Closes the belt drive on the right of a robot's forearm against coolant (IP67) and knocks; 800 a year. From the wrist's bend axis: x forward, z up, y outward from the arm's middle.

- Casting face at y = 52, with a soft gasket 1 mm thick when squeezed. Its outline is tangent arcs: R38.5 at (0, 0), R100 at (−190, ±48), R15 at (−232, ±27).
- M3 threads at (−243.2, 0), (34.7, 0), (−234.4, ±38.1), (−144.9, ±45.2), (−73.9, ±40.1) and (2, ±34.6).
- Pulleys reach y = 65 at x = −120 and 64.5 at x = 0. The belt between them reaches 63.5.
- A bearing's outer ring, 58 mm across, lies flush with the face round the axis. It may loosen when warm and must not creep out by more than about 1 mm.
- Users fix cable clips to two M4 threads.
- Stay within y = 82.
- Folded down, the forearm rolls about its length (y = z = 0) past the lower arm, which leaves it a radius of 67 mm at x = −272, widening evenly to 84 at x = −200.

A closed, curved shell with screw seats, ribs and thread bosses comes out of one mould, and 800 a year can carry the tool. I choose PC-ABS for its toughness, with 2.5 mm walls. Alkaline coolants with amines can crack it where sleeves and inserts strain it, so the coolant in use must first be tried on covers with both fitted.

The face lies at y = 69 and bulges to 73 over the motor's pulley, which leaves over 5 mm inside there and 2 mm at the other pulley. Toward the rear it ramps down, which keeps it about 2 mm clear of the lower arm as the forearm rolls. A round recess with six spokes lies toward the front.

The ten screws sit in notches open to the rim, on 3 mm of plastic. Each hole is 4.5 mm, for a steel sleeve that takes the screw's force off plastic and gasket. Two bosses take heat-set M4 inserts.

Three ribs, 1.2 mm thick at the tip, run from the screw bosses round the axis. They end on the seam, 1 mm off the bearing's ring, and lap it by 2 mm, so it cannot leave its seat. The gate is on the lower rim's side, clear of the gasket.

The model, in CadQuery:

```python
"""Right forearm cover.

The origin is on the floor, on the robot's first axis: x forward, z up. The wrist's bend axis, J5, lies at x = 490, z = 810.
The cover is drawn on the left (+y) and mirrored at the end, so outward is -y on the finished part.
"""

from math import acos, atan2, cos, degrees, dist, hypot, radians, sin
import cadquery as cq

J2_X, J2_Z = 50, 345
LOWER_ARM = 420
ELBOW_OFFSET = 45
FOREARM = 440
J3_Z = J2_Z + LOWER_ARM
J4_Z = J3_Z + ELBOW_OFFSET
J5_X = J2_X + FOREARM
J5 = (J5_X, J4_Z)
COVER_WALL, COVER_LUG = 2.5, 3
GASKET = 1
LIMITER = 4.5  # outside of the steel sleeves that set the squeezed gasket's thickness and carry the M3 screws' load
HEAD = 5.5  # ISO 4762, M3
FORE_SEAM = 52
FORE_COVER = [(*J5, 38.5), (300, 762, 100), (258, 837, 15), (258, 783, 15), (300, 858, 100)]
FORE_FACE, FORE_BULGE, FORE_CREASE, FORE_RAMP = 69, 73, (285, 625, 222), ((243, 57), (313, 73))
FORE_FALL = ((383, FORE_BULGE), (460, 70.5))
FORE_EDGE = [(58, 0.6), (63, 2.6), (67.5, 6)]
FORE_SCREWS = [(247, J4_Z), (525, J4_Z)] + [(x, J4_Z + s * h) for x, h in ((256, 37), (345, 44), (416, 39), (492, 35)) for s in (1, -1)]
FORE_EYES, FORE_PLUG, FORE_SPOKES = [(402, 836), (422, 833)], (445, 815, 14), (0, 60, 120)
TRUNNION_D = 45
J5_BEARING = (TRUNNION_D, 58, 7)


def polar(r, angle, x=0, y=0):
    return (x + r * cos(radians(angle)), y + r * sin(radians(angle)))


def arcs(shape, inset=0):
    """An outline's arcs as (x, y, radius, start angle, sweep)."""
    normals = [degrees(atan2(b[1] - a[1], b[0] - a[0]) - acos((a[2] - b[2]) / hypot(b[0] - a[0], b[1] - a[1]))) for a, b in zip(shape, shape[1:] + shape[:1])]
    return [(x, y, r - inset, normals[k - 1], (normals[k] - normals[k - 1]) % 360) for k, (x, y, r) in enumerate(shape)]


def outline(shape, inset=0, y=0):
    bows = [[polar(r, start + sweep * t, u, v) for t in (0, 0.5, 1)] for u, v, r, start, sweep in arcs(shape, inset)]
    rim = cq.Workplane("XZ", origin=(0, y, 0)).moveTo(*bows[0][0])
    for a, b in zip(bows, bows[1:] + bows[:1]):
        rim = rim.threePointArc(a[1], a[2]).lineTo(*b[0])
    return rim.close().val()


def on_rim(shape, inset, spots):
    """The nearest points on a line that runs inside an outline."""
    bows = arcs(shape, inset)
    nearest = []
    for spot in spots:
        points = []
        for (x, y, r, start, sweep), (x2, y2, r2, start2, _) in zip(bows, bows[1:] + bows[:1]):
            angle = degrees(atan2(spot[1] - y, spot[0] - x))
            points.append(polar(r, start + min((angle - start) % 360, sweep), x, y))
            a, b = polar(r, start + sweep, x, y), polar(r2, start2, x2, y2)
            dx, dy = b[0] - a[0], b[1] - a[1]
            t = ((spot[0] - a[0]) * dx + (spot[1] - a[1]) * dy) / (dx * dx + dy * dy)
            t = min(max(t, 0), 1)
            points.append((a[0] + t * dx, a[1] + t * dy))
        x, y = min(points, key=lambda p: dist(p, spot))
        nearest.append((round(x, 1), round(y, 1)))
    return nearest


def slab(shape, levels):
    """A side outline lofted across the robot through (y, inset)."""
    return cq.Workplane(obj=cq.Solid.makeLoft([outline(shape, inset, y) for y, inset in levels], True))


def drum(centre, *levels):
    """A round body across the robot through (y, radius)."""
    x, z = centre[:2]
    corners = [(levels[0][0], 0), *[(y, -r) for y, r in levels], (levels[-1][0], 0)]
    return cq.Workplane("YZ", origin=(x, 0, z)).polyline(corners).close().revolve(360, (0, 0, 0), (1, 0, 0))


def block(x, y, z):
    return cq.Workplane("XY", origin=(x[0], y[0], z[0])).box(x[1] - x[0], y[1] - y[0], z[1] - z[0], centered=False)


FORE_RIM = on_rim(FORE_COVER, 3.8, FORE_SCREWS)
COVER_EDGE, EYE_D, EYE_SINK, INSERT_D, INSERT_L = 4, 10, 1.2, 5, 5
CREASE_STEP = 1.5
EYE_BOSS, EYE_ROOT = 4.5, 3.5  # radius of an insert's boss, and how far under the spot face it flares into the wall at 45 degrees
KEEPER_T, KEEPER_LAP, KEEPER_TAPER = 1.2, 2, 0.2  # ribs over the J5 bearing: thickness, lap on its outer ring, and draft a side
GATE_LAND = (4, 2.2, 0.1)  # the flat on the rim's side to which the gate is trimmed: width, height, and how far it stands out
COVER_ROOT, RUN_OUT = COVER_EDGE - COVER_WALL, 0.03  # the radius inside, between face and rim, and how far it runs into the rim beyond the crease
PARTING = FORE_SEAM + GASKET
EYE_SEAT = FORE_FACE - EYE_SINK  # the spot faces of the two threaded eyes for the user's cable clips


def bulged(drop):
    """The forearm cover's body, or with drop its hollow: flat, with a bulge over the motor pulley that ramps down to the rear and falls off to the front."""
    (x0, y0), (x1, y1), (x2, y2), (x3, y3) = FORE_RAMP + FORE_FALL
    r = FORE_CREASE[2] - 0.2 * drop
    if drop:
        rim = slab(FORE_COVER, [(y - 0.4 * drop, inset + drop - RUN_OUT) for y, inset in FORE_EDGE[1:]])
        rim = rim.faces(">Y").edges().fillet(COVER_ROOT)
        over_flat = block((230, 540), (FORE_FACE - drop - COVER_ROOT, 90), (740, 880)).cut(rim)
    else:
        over_flat = block((230, 540), (FORE_FACE, 90), (740, 880))
    over_flat = over_flat.cut(drum(FORE_CREASE, (FORE_FACE - drop - 2, r + 11), (FORE_FACE - drop - 1, r + 11), (FORE_BULGE - drop + 1, r - 2)))

    form = slab(FORE_COVER, [(PARTING - 0.4 * drop, drop), *[(y - 0.4 * drop, inset + drop) for y, inset in FORE_EDGE], (FORE_BULGE - drop, 13 + 0.4 * drop)])
    form = form.cut(over_flat)
    for corners in (
        [(2 * x0 - x1, 2 * y0 - y1 - drop), (2 * x1 - x0, 2 * y1 - y0 - drop), (2 * x0 - x1, 2 * y1 - y0)],
        [(2 * x2 - x3, 2 * y2 - y3 - drop), (x3, y3 - drop), (x3, 2 * y2 - y3)],
    ):
        form = form.cut(cq.Workplane("XY", origin=(0, 0, J4_Z)).polyline(corners).close().extrude(80, both=True))
    if drop:
        ramp = form.faces(cq.selectors.DirectionSelector(cq.Vector(y0 - y1, x1 - x0, 0)))
        form = ramp.edges().filter(lambda e: e.positionAt(0.5).y < FORE_FACE - drop).fillet(COVER_ROOT)

    wide = FORE_PLUG[2] + 0.6 * drop
    form = form.cut(drum(FORE_PLUG, (FORE_FACE - drop - CREASE_STEP, wide - 2), (FORE_FACE - drop + 0.5, wide + 0.5)))
    form = form.union(drum(FORE_PLUG, (FORE_FACE - drop - 2, 8 - 0.4 * drop), (FORE_FACE - drop - 0.5, 6 - 0.4 * drop), (FORE_FACE - drop, 2)))
    for angle in () if drop else FORE_SPOKES:
        form = form.union(slab([(*polar(s * FORE_PLUG[2], angle, *FORE_PLUG[:2]), 1.5) for s in (1, -1)], [(FORE_FACE - 1.8, 0), (FORE_FACE - 0.6, 0.7)]))
    return form


def notch(spot, r, floor):
    """An open, drafted recess from a screw out through the rim."""
    edge = on_rim(FORE_COVER, -12, [spot])[0]
    return slab([(*spot, r), (*edge, r + 1)], [(floor, 0), (floor + 32, -0.7)])


def cover_outside():
    width, height, proud = GATE_LAND
    x, z = polar(FORE_COVER[4][2], -90, *FORE_COVER[4][:2])
    form = bulged(0).union(block((x - width / 2, x + width / 2), (PARTING, PARTING + height), (z - proud, z + 1)))
    for p in FORE_RIM:
        form = form.cut(notch(p, HEAD / 2 + 0.5, PARTING + COVER_LUG))
    for p in FORE_EYES:
        form = form.cut(drum(p, (EYE_SEAT, EYE_D / 2), (EYE_SEAT + 6, EYE_D / 2 + 1)))
    return form


def bearing_keepers():
    r = KEEPER_T / 2
    bosses = [(x, z) for x, z in FORE_RIM if x > J5_X]
    tips = [polar(J5_BEARING[1] / 2 - KEEPER_LAP + r, degrees(atan2(z - J4_Z, x - J5_X)), *J5) for x, z in bosses]
    return [slab([(*tip, r), (*boss, r)], [(PARTING - 2, 0), (FORE_FACE, -KEEPER_TAPER)]) for tip, boss in zip(tips, bosses)]


def cover_inside():
    room = bulged(COVER_WALL)
    for p in FORE_RIM:
        room = room.cut(notch(p, HEAD / 2 + 2.2, PARTING - 2))
    for p in FORE_EYES:
        room = room.cut(drum(p, (EYE_SEAT - INSERT_L - 2, EYE_BOSS - 0.2), (EYE_SEAT - EYE_ROOT, EYE_BOSS), (EYE_SEAT + EYE_ROOT, EYE_BOSS + 2 * EYE_ROOT)))
    for keeper in bearing_keepers():
        room = room.cut(keeper)
    return room


# The holes for the screws' sleeves and for the heat-set inserts.
sleeves = cq.Workplane("XZ", origin=(0, PARTING, 0)).pushPoints(FORE_RIM).circle(LIMITER / 2).extrude(-(COVER_LUG + 1))
inserts = cq.Workplane("XZ", origin=(0, EYE_SEAT - INSERT_L - 0.5, 0)).pushPoints(FORE_EYES).circle(INSERT_D / 2).extrude(-(INSERT_L + 1.5))

shell = cover_outside().cut(cover_inside()).cut(sleeves).cut(inserts)

result = shell.mirror("XZ")
```
